- Job: joins the thumb's air-driven actuator to the back panel of a therapy glove, and lets the wearer swing the thumb from −10° to 55° about the side of the hand.
- Datum: X to the fingertips, Y to the thumb, Z out of the back of the hand.
- Back panel: 2 mm cloth. Its thumb side stands at about Y = 48, widens forward by 3° and ends at Z = −20. It can be sewn from X = −44 to 17.
- Thumb actuator: its first band stands at (−34, 64, −56), pointing 13° outward and 2° down, with its back rolled 33° toward the thumb side. Under it lies a tongue 23 mm wide and 1.5 mm thick, which starts 8 mm behind the band.
- The thumb's first driven joint lies 30 mm ahead of that band and must stay free.
- Load: up to 0.22 N m of reaction from the actuator.
- Worn on the skin; 20,000 a year.

The wing has to fold with the thumb yet hold the actuator's root, so it is one piece of 2 mm knit-faced neoprene without a hinge. It is die-cut flat, because it curves only one way at a time.

It overlaps the panel's side by 8 mm for the seam, over the full 61 mm offered. Below the panel it runs on down the side of the hand, then turns out to the thumb with a 14 mm inside radius.

Between its rounded corners it stands 2 mm past the tongue's outer edge, which leaves cloth for the stitches. It stops 26 mm ahead of the first band, 4 mm short of the joint, so it doesn't stiffen the bend. The edge over the web of the hand has wide corners of 15 and 40 mm; the others are 4 to 9 mm.

CAD program (build123d, mm):

```python
"""Thumb wing."""

import math
from collections import namedtuple
from build123d import *

PITCH = 20
FINGER_GAP = 25
THUMB_AT, THUMB_SPREAD, THUMB_LIFT, THUMB_ROLL = (-34, 64, -56), 13, 2, 33
ROOTS = {
    "thumb": Pos(THUMB_AT) * Rot(Z=THUMB_SPREAD) * Rot(Y=THUMB_LIFT) * Rot(X=-THUMB_ROLL),
    "index": Pos(-4, 1.5 * FINGER_GAP) * Rot(Z=6),
    "middle": Pos(8, 0.5 * FINGER_GAP) * Rot(Z=1),
    "ring": Pos(3, -0.5 * FINGER_GAP) * Rot(Z=-2),
    "little": Pos(4, -1.5 * FINGER_GAP) * Rot(Z=-10),
}
Pivot = namedtuple("Pivot", "name x back travel")
LONG_FINGER = [Pivot("knuckle", 1.5 * PITCH, -20, 90), Pivot("middle joint", 3.5 * PITCH, -20, 100), Pivot("end joint", 5.5 * PITCH, -20, 70)]
PIVOTS = {
    "thumb": [Pivot("knuckle", 1.5 * PITCH, -20, 60), Pivot("end joint", 3.5 * PITCH, -20, 80)],
    "index": LONG_FINGER,
    "middle": LONG_FINGER,
    "ring": LONG_FINGER,
    "little": [*LONG_FINGER[:2], LONG_FINGER[2]._replace(x=4.5 * PITCH)],
}
FINGER_T, TONGUE_W = 1.5, 23
TONGUE_TAIL = 8  # behind the first band
STALL_EDGE = 4
FABRIC_T = 2
WRIST_X = -20
WRIST_ANGLE = 8
Side = namedtuple("Side", "y flare hand_r wrist_r")  # of the panel: where it stands, how it widens forward, and how round its edge is
SIDES = {1: Side(48, 3, 10, 13), -1: Side(39.5, 15, 7, 16)}  # toward the thumb, and toward the little finger
PANEL_FRONT = 17
PANEL_DEPTH = 20
WING_FOOT, WING_LAP = (-44, PANEL_FRONT), 8  # the thumb's wing is sewn along the panel's side
WING_R, WING_HEM = 14, 2  # its turn out to the thumb, and how far it stands past the tongue
WRIST = Pos(WRIST_X, 0, -FINGER_T) * Rot(Y=WRIST_ANGLE)


def square_to(place):
    return Plane(place * Plane.YZ.location)


Bend = namedtuple("Bend", "line angle radius")
Pattern = namedtuple("Pattern", "outline thickness wings base place")


def k_factor(bend, thickness):
    return 0.38 if bend.radius <= thickness else 0.43 if bend.radius <= 3 * thickness else 0.5


def allowance(bend, thickness):
    return math.radians(abs(bend.angle)) * (bend.radius + k_factor(bend, thickness) * thickness)


def turned(bend, thickness, share=1.0):
    """Where the flat comes to lie, that share of the way round a bend."""
    centre = bend.radius + thickness if bend.angle > 0 else -bend.radius
    turn = Pos(0, 0, centre) * Rot(Y=-share * bend.angle) * Pos(-share * allowance(bend, thickness), 0, -centre)
    return bend.line * turn * bend.line.inverse()


def drape(place, heading, faces, thickness):
    """Lays cloth from a place on to one plane after another; faces: (plane, inside radius, negative to turn toward -Z).
    Gives the bends, and where the flat lies on each plane."""
    bends, places, way = [], [place], Vector(heading)
    for plane, radius in faces:
        goal = Plane(places[-1].inverse() * plane.location)
        centre = radius + thickness if radius > 0 else radius
        slope = Vector(goal.z_dir.X, goal.z_dir.Y)
        start = slope * ((centre * (1 - goal.z_dir.Z) + goal.origin.dot(goal.z_dir)) / slope.length ** 2)
        way = slope.normalized() * math.copysign(1, slope.dot(way))
        sense = math.copysign(1, radius)
        angle = math.degrees(math.atan2(-sense * goal.z_dir.dot(way), goal.z_dir.Z)) % 360
        bends.append(Bend(Plane(start, way, (0, 0, 1)).location, sense * angle, abs(radius)))
        places.append(places[-1] * turned(bends[-1], thickness))
    return bends, places


def flat(place, spot, radius=0):
    """A spot on the hand as a corner in the flat."""
    point = (place.inverse() * spot).position
    return point.X, point.Y, radius


def blank(outline):
    with BuildSketch() as sketch:
        with BuildLine():
            Polyline(*[corner[:2] for corner in outline], close=True)
        make_face()
        for x, y, radius in outline:
            if radius:
                fillet(sketch.vertices().sort_by_distance((x, y, 0))[0], radius)
    return sketch.sketch


def span(sheet, bend, x):
    """From where to where a blank reaches along a bend, x beyond the bend's start."""
    cut = sheet.intersect(bend.line * Edge.make_line((x, -1000), (x, 1000)))
    ends = [(bend.line.inverse() * Pos(vertex)).position.Y for vertex in cut.vertices()]
    return min(ends), max(ends)


def laid(sheet, thickness, wings):
    """The flat and the rolled stretches of a blank, each in its place."""
    stretches = []
    for bend, *further in filter(None, wings):
        width = allowance(bend, thickness)
        sections = []
        for share in [k / 10 for k in range(11)]:
            low, high = span(sheet, bend, share * width)
            corners = [(share * width, y, z) for y, z in ((low, 0), (high, 0), (high, thickness), (low, thickness))]
            sections.append(turned(bend, thickness, share) * bend.line * Wire.make_polygon(corners))
        rest = split(sheet, square_to(bend.line).offset(width), mode=Mode.PRIVATE)
        sheet = split(sheet, square_to(bend.line), Keep.BOTTOM, mode=Mode.PRIVATE)
        stretches += [Solid.make_loft(sections)] + [turned(bend, thickness) * s for s in laid(rest, thickness, [further])]
    return [Solid.extrude(sheet.face(), (0, 0, thickness))] + stretches


def side(sign, out=0.0):
    """The panel's thumb side (1) or little-finger side (-1), facing outward; X runs forward along it."""
    return Plane(WRIST * Pos(0, sign * SIDES[sign].y) * Rot(Z=sign * SIDES[sign].flare) * Rot(X=-sign * 90)).offset(out)


def thumb_wing_pattern():
    """Carries the panel's side on over the web of the hand, and turns out under the root of the thumb's tongue."""
    wall, thumb = side(1).location, ROOTS["thumb"] * Pos(0, 0, -FINGER_T - FABRIC_T)
    bends, (_, back) = drape(wall, (0, 1), [(Plane(thumb), WING_R)], FABRIC_T)
    (rear, front), reach, edge = WING_FOOT, PIVOTS["thumb"][0].x - STALL_EDGE, TONGUE_W / 2 + WING_HEM
    outline = [
        *[flat(wall, Pos(x, SIDES[1].y, WING_LAP - PANEL_DEPTH), 4) for x in WING_FOOT],
        flat(wall, Pos(front, SIDES[1].y, -PANEL_DEPTH - FABRIC_T), 15),
        flat(back, thumb * Pos(reach, -edge - WING_HEM), 40),
        flat(back, thumb * Pos(reach, edge), 6),
        flat(back, thumb * Pos(-TONGUE_TAIL - 2 * WING_HEM, edge), 9),
    ]
    return Pattern(outline, FABRIC_T, [bends], flat(wall, Pos((rear + front) / 2, SIDES[1].y, -PANEL_DEPTH))[:2], wall)


pattern = thumb_wing_pattern()

base, *stretches = laid(blank(pattern.outline), pattern.thickness, pattern.wings)
with BuildPart() as part:
    with Locations(pattern.place):
        add(base.fuse(*stretches, glue=True, tol=1e-4) if stretches else base)

result = part.part
```
